- Locks a robot vacuum's dust drawer. The user presses it down with a finger and pulls the drawer out with the same hand.
- Datum: robot's centre, floor at z = 0, x rearward.
- Fixed deck, z = 75 to 77: a slot 17 mm wide from x = 145.6 to 148.7, with a 22° ramp behind it that pushes the catch down as the drawer closes.
- In the drawer: a guide at each end only, from y = ±19.5 to ±21.3, with a gap from x = 146.3 to 148.9; pocket floor at z = 44.2; opening ±19.3 wide, from z = 49.3 up, out to a rear wall of radius 161 to 162. The drawer's lid covers the guides, with its underside at z = 72.8.
- A spring of 6.6 mm diameter round a 4.4 mm post at x = 140.5 pushes up from below at z = 58 with 2 to 3 N. A washer over the post stops the catch at z = 60.1.
- Stroke: 2.5 mm.
- Worst load: the whole robot, 31 N, lifted by its drawer.
- Dust; 60,000 a year.

The catch slides in plastic guides with no grease, among dust, so it is acetal, injection moulded.

Its back is a plate 2.4 mm thick and 42 mm wide, in guides with a 2.6 mm gap. It is about 26 mm tall, which keeps it from jamming when pressed off centre. Its foot ends at z = 46.7, so the pocket's floor stops it after 2.5 mm.

A barb 16 mm wide stands 1.9 mm into the deck's slot, and the full stroke takes it 0.6 mm clear. Its rear face is almost upright, so pulling can't cam it down; its top slopes toward the front, to ride under the ramp. The robot's 31 N acts 3.4 mm above the barb's root: 31 × 3.4 / 11.5 = 9 MPa.

Toward the user the catch forms an open tray, 38 mm wide with 1.6 mm walls. A finger presses on its floor and then pulls on a low lip at the rear. A tab with a 4.9 mm hole passes over the post and rests on the spring.

The model, in build123d:

```python
"""Bin catch."""

import math
from collections import defaultdict
from build123d import *

THIN = 1.6
BOSS_COVE = 0.6
DRAFT, FINE = 1, 0.6  # degrees: usual, and on tall walls
BODY_R, SKIRT_Z, LEAN = 163.5, 20, 0.04  # the side wall leans in by LEAN a millimetre
DECK_Z = 75
BIN_SEAM = 42.5
BAND_TOP = 77
BOX_FLOOR = BIN_SEAM + 1.7
CATCH_X, CATCH_Y, CATCH_Z, CATCH_TRAVEL, CATCH_POST = (146.4, 148.8), 19, 52, 2.5, (140.5, 58)


def wall_r(z):
    return BODY_R - LEAN * (z - SKIRT_Z)


def outline(*corners):
    """A flat face through corners (x, y) or (x, y, radius)."""
    face = Face(Wire.make_polygon([c[:2] for c in corners]))
    for c in corners:
        if len(c) > 2 and c[2]:
            face = face.fillet_2d(c[2], [face.vertices().sort_by_distance((*c[:2], 0))[0]])
    return face if face.normal_at().Z > 0 else -face


def prism(face, z0, z1, draft=DRAFT):
    """The face at z0, extruded to z1; it narrows on the way by the draft."""
    solid = Solid.extrude(face.moved(Pos(0, 0, z0)), (0, 0, z1 - z0))
    sides = [f for f in solid.faces() if abs(f.normal_at().Z) < 0.5]
    return solid.draft(sides, Plane((0, 0, z0), z_dir=(0, 0, z1 - z0)), draft) if draft else solid


def pad(x0, x1, y0, y1, z0, z1, r=0, draft=DRAFT):
    return prism(outline((x0, y0, r), (x1, y0, r), (x1, y1, r), (x0, y1, r)), z0, z1, draft)


def block(x0, x1, y0, y1, z0, z1, r=0):
    return pad(x0, x1, y0, y1, z0, z1, r, 0)


def post(at, d, z0, z1, draft=DRAFT):
    plane, high = Plane((*at, z0), z_dir=(0, 0, z1 - z0)), abs(z1 - z0)
    return Solid.make_cone(d / 2, d / 2 - high * math.tan(math.radians(draft)), high, plane) if draft else Solid.make_cylinder(d / 2, high, plane)


def rod(at, d, z0, z1):
    return post(at, d, z0, z1, 0)


def turned(*profile, at=(0, 0), start=0, arc=360):
    """A profile of (r, z) or (r, z, radius) revolved about an upright axis."""
    return Solid.revolve(Plane.XZ * outline(*profile), arc, Axis.Z).moved(Pos(*at) * Rot(0, 0, start))


def inside_corners(solid, where):
    """The sharp inside edges whose middle passes the test."""
    solid, normals = solid.solid(), defaultdict(list)
    for face in solid.faces():
        for edge in face.edges().filter_by(lambda e: where(e @ 0.5)):
            normals[edge].append(face.normal_at(edge @ 0.5))
    sharp = {edge: pair[0] - pair[-1] for edge, pair in normals.items() if pair[0].get_angle(pair[-1]) > 50}
    return [edge for edge, across in sharp.items() if solid.is_inside(edge @ 0.5 + across / 20)]


def along_x(solid):
    """Lays a feature that is drawn in (y, z, x) along x."""
    return Plane.YZ * solid


def along_y(solid):
    """Lays a feature that is drawn in (x, z, -y) along y."""
    return Plane.XZ * solid


def join(*solids):
    add(list(solids))


def cut(*solids):
    add(list(solids), mode=Mode.SUBTRACT)


def within_wall(inset=0):
    """All that lies inside the leaning side wall, less inset."""
    return turned((0, 0), (wall_r(0) - inset, 0), (wall_r(90) - inset, 90), (0, 90), start=180)


(x0, x1), (post_x, tab_z), foot = CATCH_X, CATCH_POST, BOX_FLOOR + CATCH_TRAVEL
with BuildPart() as catch:
    add(pad(x0 + 1, 170, -CATCH_Y, CATCH_Y, CATCH_Z, 72.6, 0, FINE) & within_wall(0.3))
    fillet(catch.edges().filter_by(Axis.X).group_by(Axis.Z)[0], 3.5)
    cut(along_x(pad(THIN - CATCH_Y, CATCH_Y - THIN, CATCH_Z + THIN, 80, x0, 170, 2, 0))
        & pad(x0, 175, THIN + 0.3 - CATCH_Y, CATCH_Y - THIN - 0.3, CATCH_Z, 80,
              0, -FINE) - (block(150, 170, -30, 30, 50, CATCH_Z + 3.5) - rod((0, 0), 2 * wall_r(CATCH_Z) - 4, 40, 60)))
    join(*[pad(x0, x1, -CATCH_Y - 2, CATCH_Y + 2, CATCH_Z + 4, end, 0, 0.5) for end in (72.6, foot)],
         block(post_x - 4.6, x0 + 1.6, -5, 5, tab_z, tab_z + 2, 1))
    fillet(inside_corners(catch.part, lambda at: CATCH_Z + 1 < at.Z < 72 and abs(at.Y) < CATCH_Y - 1), BOSS_COVE)
    barb = along_y(prism(outline((x0 + 0.16, 72), (x1 - 0.16, 72), (x1 - 0.2, BAND_TOP - 0.1), (x1 - 0.7, BAND_TOP - 0.1),
                                 (x0 + 0.2, DECK_Z + 0.4)), -9, 9, 0))
    join(barb & pad(140, 155, -8, 8, 72, 78))
    cut(rod((post_x, 0), 4.9, tab_z, tab_z + 2))

result = catch.part
```
